Two of these swing on one shaft, one near each end, and press a drill rod into its seats. 3,000 a year, outdoors, in mud.

Datum: the shaft's axis; y runs towards the roller, x towards the rod.
- The shaft is 31.69 mm across. An 8 mm hardened pin, 60 mm long, crosses it along x and carries the torque.
- A roller, 42 mm across, with an M12 stud, sits at y = 145 mm on the side away from the gripper's frame.
- When shut, the 69.9 mm rod touches the roller on its +x side and passes right through this part's plane. Only the roller may touch it.
- The roller presses with up to 2.1 kN.
- A screwed wear plate covers the outer face near the shaft. Its M6 screws are at (−61, −14), (−29, −14), (−29, 28) and (−61, 40).

Everything this part carries lies in one plane or screws to its face, so it is a laser-cut profile in 12.7 mm mild steel. The shaft bore and pin hole are machined afterwards, and it is powder-coated.

Near the roller, the edge facing the rod stays within 15 mm of the roller's centre line, while the roller reaches 21 mm. The rod therefore meets the roller first, with about 7 mm left beside the plate. Lower down, the edge draws back to the centre line.

The torque is at most 2.1 × 145 = 305 N m, when one roller takes the whole force. The cross pin passes it on with 305/31.7 = 9.6 kN each side. The arm is about 77 mm wide halfway up, where 2.1 kN causes only some 12 MPa.

The threads for roller and wear plate go right through. The same piece then serves at either end of the shaft, with its fittings on the outer face. Two plain holes, 16 and 22 mm, complete it.

The part in build123d (millimetres):

```python
"""Jaw."""

import math
from dataclasses import dataclass
from functools import cache
from build123d import *

STOCK = 4  # machining stock on castings
LEAD_IN = 0.5
PLATE = 12.7
PITCH = {3: 0.5, 4: 0.7, 5: 0.8, 6: 1, 8: 1.25, 10: 1.5, 12: 1.75, 16: 2, 20: 2.5, 24: 3}
X, Y, Z = Vector(1, 0, 0), Vector(0, 1, 0), Vector(0, 0, 1)
SUB = Mode.SUBTRACT


def facing(origin, normal, across=None):
    """A place whose Z points along normal."""
    across = across or (Y if abs(Vector(normal).normalized().X) > 0.9 else X)
    normal = Vector(normal).normalized()
    return Location(Plane(origin, Vector(across) - normal * normal.dot(Vector(across)), normal))


def up(height):
    return Pos(0, 0, height)


def radial(radius, angle, height):
    """A place on a cylinder about Z: its Z points outward, its Y upward."""
    return Rot(0, 0, angle) * facing((radius, 0, height), X, Y)


def outline(corners, plane=Plane.XY):
    """A face through corners (x, y) or (x, y, radius)."""
    face = Face(Wire.make_polygon([c[:2] for c in corners]))
    for corner in (c for c in corners if len(c) > 2):
        face = face.fillet_2d(corner[2], [face.vertices().sort_by_distance(corner[:2])[0]])
    return plane * (face if face.normal_at().Z > 0 else -face)


def spun(corners, at=Location()):
    """A solid of revolution about Z through corners (radius, z) or (radius, z, fillet)."""
    return at * Solid.revolve(outline(corners, Plane.XZ), 360, Axis.Z)


@dataclass
class Seat:
    """A round face or bore, cut down from its place. core: the hole that is there before; island: a spigot left standing;
    bored: too deep for an end mill; ease: the length of a 30 degree lead-in for a seal."""
    name: str
    at: Location
    d: float
    depth: float = 0
    core: float = 0
    above: float = STOCK
    island: float = 0
    fit: bool = False
    bored: bool = False
    ease: float = 0

    @property
    def lead_in(self):
        """Its length, and its angle from the axis."""
        return (self.ease, 30) if self.ease else (LEAD_IN, 45)

    def solids(self):
        r, top, (length, angle) = self.d / 2, self.above + 1, self.lead_in
        wall = [(r, -length), (r + (length + 0.2) * math.tan(math.radians(angle)), 0.2), (r, 0.2)] if self.fit else []
        return [spun([(self.island / 2, -self.depth), (r, -self.depth), *wall, (r, top), (self.island / 2, top)], self.at)]


@dataclass
class Holes:
    """Drilled holes. thread: the tapped length of an M d thread; fine: its pitch, if not coarse;
    sink: diameter and height of a spot face above the place."""
    name: str
    places: list
    d: float
    depth: float
    thread: float = 0
    sink: tuple = ()
    ream: bool = False
    above: float = 0
    fine: float = 0

    @property
    def drill(self):
        return round(self.d - (self.fine or PITCH[self.d]) + 0.01, 1) if self.thread else self.d

    def solids(self):
        r, core = self.d / 2, self.drill / 2
        top = self.sink[1] + 1 if self.sink else self.above + 0.5
        mouth = [(r, 0), (self.sink[0] / 2, 0), (self.sink[0] / 2, top)] if self.sink else [(r, top)]
        tapped = [(core, -self.thread), (r, -self.thread)] if self.thread else []
        hole = spun([(0, -self.depth - 0.6 * core), (core, -self.depth), *tapped, *mouth, (0, top)])
        return [at * hole for at in self.places]


def tapped(name, places, size, length, fine=0, **more):
    return Holes(name, places, size, length + 3 * (fine or PITCH[size]), length, fine=fine, **more)


def machine(features):
    for drilled in (False, True):
        if cuts := [solid for feature in features if isinstance(feature, Holes) == drilled for solid in feature.solids()]:
            add(cuts, mode=SUB)


@dataclass
class Plate:
    """A flat piece on z = 0: its outline (corners, a face or a diameter), cut holes (x, y, diameter), windows, and drilled holes."""
    thickness: float
    rim: object
    holes: tuple = ()
    windows: tuple = ()
    drilled: tuple = ()

    def blank(self):
        with BuildSketch() as flat:
            if isinstance(self.rim, list):
                add(outline(self.rim))
            elif isinstance(self.rim, Face):
                add(self.rim)
            else:
                Circle(self.rim / 2)
            for x, y, d in self.holes:
                with Locations((x, y)):
                    Circle(d / 2, mode=SUB)
            for window in self.windows:
                add(outline(window), mode=SUB)
        return flat.sketch.face()


def cut_out(plate):
    with BuildPart() as piece:
        extrude(plate.blank(), plate.thickness, dir=Z)
        machine(plate.drilled)
    return piece.part


JAW_LENGTH = 145
JAW_HUB = 30
JAW_BORE = 31.75
JAW_PIN, LEVER_PIN = (Holes("cross pin", [radial(JAW_HUB, a, PLATE / 2)], 8, 2 * JAW_HUB + 3, ream=True) for a in (0, -90))
SHAFT_BORE = Seat("shaft bore", up(PLATE), JAW_BORE, PLATE + 0.5, above=0, fit=True)
JAW_EYE, JAW_SCREWS = (-46, 14, 16), ((-61, -14), (-29, -14), (-29, 28), (-61, 40))
JAW = Plate(PLATE, [(-72, -JAW_HUB, 12), (JAW_HUB, -JAW_HUB, 12), (JAW_HUB, 30, 20), (-6, 80, 40), (15, JAW_LENGTH - 8, 10),
                    (12, JAW_LENGTH + 15, 10), (-36, JAW_LENGTH + 15, 16), (-80, 80, 40)],
            [JAW_EYE, (-44, 72, 22)], (), [SHAFT_BORE, JAW_PIN, Holes("roller stud", [Pos(0, JAW_LENGTH, PLATE)], 12, 20, 17),
                                           Holes("wear plate screws", [Pos(*p, PLATE) for p in JAW_SCREWS], 6, 18, 16)])


@cache
def make_jaw():
    return cut_out(JAW)


result = make_jaw()
```
